- Turns a shaft's rotation into the 12 mm stroke of a small vacuum pump's piston, at 1,400 rpm.
- Datum: shaft axis and the part's inner end face, which rests on a shaft shoulder.
- Shaft end: 9.98 mm diameter. From 13.5 mm outward it has a flat, 3.5 or 4 mm from the axis, facing the throw.
- Rod bearing: 6005 (25 × 47 × 12 mm), between 0.5 and 12.5 mm from the datum face. The rod's eye is as wide as the bearing.
- A fan hub sits against the outer end, at 21.5 mm.
- The housing has a small tool hole opposite 17.5 mm. Its bore allows a swing of 44 mm radius.
- Loads: 177 N on the bearing, 1.06 N·m on the shaft.
- Balance: about 130 g acting at the throw.
- 40,000 a year.

Half the stroke gives a throw of 6 mm. The journal is 25.01 mm, a light press in the bearing, and leaves 12.5 − 6 − 5 = 1.5 mm of wall on its thin side.

A 30 mm collar stops the inner ring. The counterweight starts 1 mm beyond the ring, so it clears the rod's eye. It is a 160° sector of 37 mm radius, 6 mm thick, opposite the throw. It outweighs journal and collar by about 120 cm³·mm × 6.9 g/cm³ = 0.83 kg·mm, which balances some 138 g at 6 mm.

An M5 cross hole at 17.5 mm takes a set screw onto the shaft's flat, on the side that the counterweight leaves free. It lines up with the tool hole.

At 40,000 a year, sintered steel gives journal, collar and weight in one pressing, with straight walls and few levels. Only the bore, journal and cross hole are machined afterwards. A 0.4 mm chamfer leads the bearing on.

CAD program (CadQuery, mm):

```python
"""Eccentric."""

import math
import cadquery as cq

THROW = 6
ROD_BEARING = (25, 47, 12)
RING_FIT = 0.01
END_D = 10
JOURNAL_L = 12.5
COLLAR_D = 30
COLLAR_T = 1
ECCENTRIC_L, SET_SCREW, JOURNAL_LEAD = 21.5, 17.5, 0.4
WEIGHT_R, WEIGHT_T, WEIGHT_ANGLE = 37, 6, 160


def polar(r, angle):
    return r * math.cos(math.radians(angle)), r * math.sin(math.radians(angle))


journal = (
    cq.Workplane("XY", origin=(THROW, 0, 0))
    .circle((ROD_BEARING[0] + RING_FIT) / 2)
    .extrude(JOURNAL_L)
    .faces("<Z")
    .edges()
    .chamfer(JOURNAL_LEAD)
)

collar = (
    cq.Workplane("XY", origin=(THROW, 0, JOURNAL_L))
    .circle(COLLAR_D / 2)
    .extrude(ECCENTRIC_L - JOURNAL_L)
)

weight = (
    cq.Workplane("XY", origin=(0, 0, JOURNAL_L + COLLAR_T))
    .lineTo(*polar(WEIGHT_R, 180 - WEIGHT_ANGLE / 2))
    .threePointArc((-WEIGHT_R, 0), polar(WEIGHT_R, 180 + WEIGHT_ANGLE / 2))
    .close()
    .extrude(WEIGHT_T)
    .edges("|Z")
    .edges("<X")
    .fillet(3)
)

bore = cq.Workplane("XY").circle(END_D / 2).extrude(ECCENTRIC_L)
set_screw = cq.Workplane("YZ", origin=(0, 0, SET_SCREW)).circle(5 / 2).extrude(COLLAR_D)

result = journal.union(collar).union(weight).cut(bore).cut(set_screw)
```
